We need a decorative plate for the chest of a small toy robot, 200,000 a year. It covers the middle of a painted metal shell and must stay on when a child picks at its rim.

Datum: the middle of the torso on its seam plane, x sideways, z up, chest toward −y. The chest is a cushion 26 mm wide and 29.6 high at the seam; its crown lies at y −14, z −1. The shell has a recess 0.4 mm below that skin, 19 wide at z −2.6, from z −9 to 6.2. Its side wall is bevelled inward by about 30 degrees behind y −10.3, and flares by about 1 degree in front of it.

Two holes run through the shell along y at x ±5.4, z −0.5. They are 2.2 mm at their inner end, which opens on flat pads at y −10.2. The pads are 4.2 mm across, with at least 3 mm of free space behind them. The plate may stand up to 1.5 mm proud.

The plate has to follow a curved chest and hold without a visible fastener. I mould it in ABS, parted along its rim, with the colour in the plastic.

It is 18.8 mm wide and 15 high, which leaves 0.1 mm to the recess low on the sides. In front of y −10.3 both walls have draft, so the gap grows to 0.2 mm at top and bottom. Its back follows the chest 0.04 mm above the recess floor and its face stands 0.7 mm proud, so it is about 1.1 mm thick. A field of 9.6 × 8.6 mm rises another 0.25 mm. The back of the rim lies 0.36 mm below the skin, so a fingernail meets a step of 0.7 mm but can't easily get under it. Low on the sides, where the chest falls away, the rim carries the recess's bevel.

Two 2 mm pegs pass through the holes. Heat turns their ends into heads 3.2 mm across and 0.7 thick on the inner pads. A head takes 0.7 × (3.2/2)², or 1.8 mm of peg, so the pegs are moulded that much longer. Staking needs no screw and no glue on paint.

The part in CadQuery (millimetres):

```python
"""Chest plate, drawn with its pegs staked. As moulded (staked = False) they have no heads, and stand out by what the heads take."""

import math
import cadquery as cq

LEFT = 1
RIGHT = -1
ALONG_Y = cq.Plane((0, 0, 0), (-1, 0, 0), (0, 1, 0))
DRAFT = 1
SKIN_DRAFT = 1.5
PEG_D = 2
TORSO = [(0, -14.5), (4, -13.8), (6.8, -11.6), (8.8, -8.2), (10.9, -4), (12.6, 0.5), (13.1, 4.5), (12.4, 8.5), (10.3, 12), (7.2, 14.2), (3.5, 15), (0, 15.1)]
TORSO_DEPTH, TORSO_FULL, TORSO_POLE = 14, (2.7, 2.7, 2.5), -1
PLATE = [(0, -8.7), (3.4, -8.9), (6, -8.9), (7.9, -6.3), (9.4, -2.6), (8.9, 1.5), (8, 4.7), (6, 5.9), (0, 6.1)]
PLATE_PROUD, PLATE_SUNK, FIELD_W, FIELD_H, FIELD_Z, FIELD_PROUD = 0.7, 0.4, 9.6, 8.6, -1.7, 0.25
PLATE_PEG_X, PLATE_PEG_Z, PLATE_PAD_Y, STAKE_D, STAKE_H = 5.4, -0.5, -10.2, 3.2, 0.7
PLATE_RIM = [(-8, 1.3), (-10.3, 0), (-20, 0.2)]  # (y, inset): bevelled behind y -10.3, with draft in front of it


def tan(degrees):
    return math.tan(math.radians(degrees))


def whole(half):
    """A closed outline from its right half."""
    return [*half, *((-u, v) for u, v in half[-2:0:-1])]


def spaced(outline, inset=0.0, count=36):
    """Points at even steps on the smooth curve through an outline, moved inward by inset."""
    curve = cq.Edge.makeSpline([cq.Vector(u, v, 0) for u, v in outline], periodic=True)
    spots = [(curve.positionAt(k / count), curve.tangentAt(k / count)) for k in range(count)]
    return [(p.x - inset * t.y, p.y + inset * t.x) for p, t in spots]


def loop(plane, points, height, arcs=2):
    """A smooth closed wire through evenly spaced points, at a height over the plane."""
    ring = [plane.toWorldCoords((u, v, height)) for u, v in points] * 2
    way = lambda k: ((ring[k + 1] - ring[k - 1]) * 8 - (ring[k + 2] - ring[k - 2])) * (1 / 12)
    step = len(points) // arcs
    return cq.Wire.assembleEdges([
        cq.Edge.makeSpline(ring[k:k + step + 1], tangents=[way(k), way(k + step)], parameters=[float(i) for i in range(step + 1)], scale=False)
        for k in range(3, len(points) + 3, step)
    ])


def dome(plane, outline, depth, full, pole=0.0, wall=0.0, sections=12):
    """A cushion lofted from an outline on the plane to its crown over (0, pole). full: 2 is elliptic, 5 nearly square. With wall: the room inside it."""
    points, way, depth = spaced(outline, wall), math.copysign(1, depth), abs(depth) - wall
    sizes = wide, low, high = max(u for u, v in points), pole - min(v for u, v in points), max(v for u, v in points) - pole
    mean = (depth + wide) / 2
    full = [1 / (0.5 - math.log2(((mean + wall) * 2 ** (0.5 - 1 / n) - wall) / mean)) for n in full]  # an even wall at the corners too
    left = lambda h, n, size: (1 - (h / depth) ** n) ** (1 / n) * (size - h * tan(SKIN_DRAFT))
    heights = [(depth - 0.02) * (1 - (1 - k / 500) ** 3) for k in range(501)]
    profile = [(h, left(h, full[0], wide)) for h in heights]
    run = [0]
    for a, b in zip(profile, profile[1:]):
        run.append(run[-1] + math.dist(a, b))
    wires = []
    for k in range(sections + 1):
        h = max(h for h, r in zip(heights, run) if r <= run[-1] * k / sections + 1e-9)
        side, below, above = (left(h, n, size) for n, size in zip(full, sizes))
        wires.append(loop(plane, [(u * side / wide, pole - below + (v - pole + low) * (below + above) / (low + high)) for u, v in points], way * h))
    return cq.Workplane(obj=cq.Solid.makeLoft(wires))


def prism(plane, outline, rows):
    """A smooth outline drawn straight through (height, inset) rows along the plane's normal."""
    return cq.Workplane(obj=cq.Solid.makeLoft([loop(plane, spaced(outline, inset), height, 4) for height, inset in rows], True))


def posts(points, d, start, end):
    """Round bosses of diameter d from y start to y end."""
    return cq.Workplane(ALONG_Y).workplane(offset=start).pushPoints(points).circle(d / 2).extrude(end - start)


PLATE_PEGS = [(side * PLATE_PEG_X, PLATE_PEG_Z) for side in (LEFT, RIGHT)]


def torso_body(wall=0.0):
    return dome(ALONG_Y, whole(TORSO), -TORSO_DEPTH, TORSO_FULL, TORSO_POLE, wall)


staked = True

field = (
    cq.Workplane("XZ", origin=(0, -10, FIELD_Z))
    .placeSketch(cq.Sketch().rect(FIELD_W, FIELD_H).vertices().fillet(1.5))
    .extrude(10, taper=DRAFT)
    .intersect(torso_body(-PLATE_PROUD - FIELD_PROUD))
)

result = (
    prism(ALONG_Y, whole(PLATE), PLATE_RIM)
    .intersect(torso_body(-PLATE_PROUD))
    .union(field)
    .cut(torso_body(PLATE_SUNK - 0.04))
    .union(posts(PLATE_PEGS, PEG_D, -TORSO_DEPTH + 0.5, PLATE_PAD_Y + (0 if staked else STAKE_H * (STAKE_D / PEG_D) ** 2)))
)
if staked:
    result = result.union(posts(PLATE_PEGS, STAKE_D, PLATE_PAD_Y, PLATE_PAD_Y + STAKE_H))
```
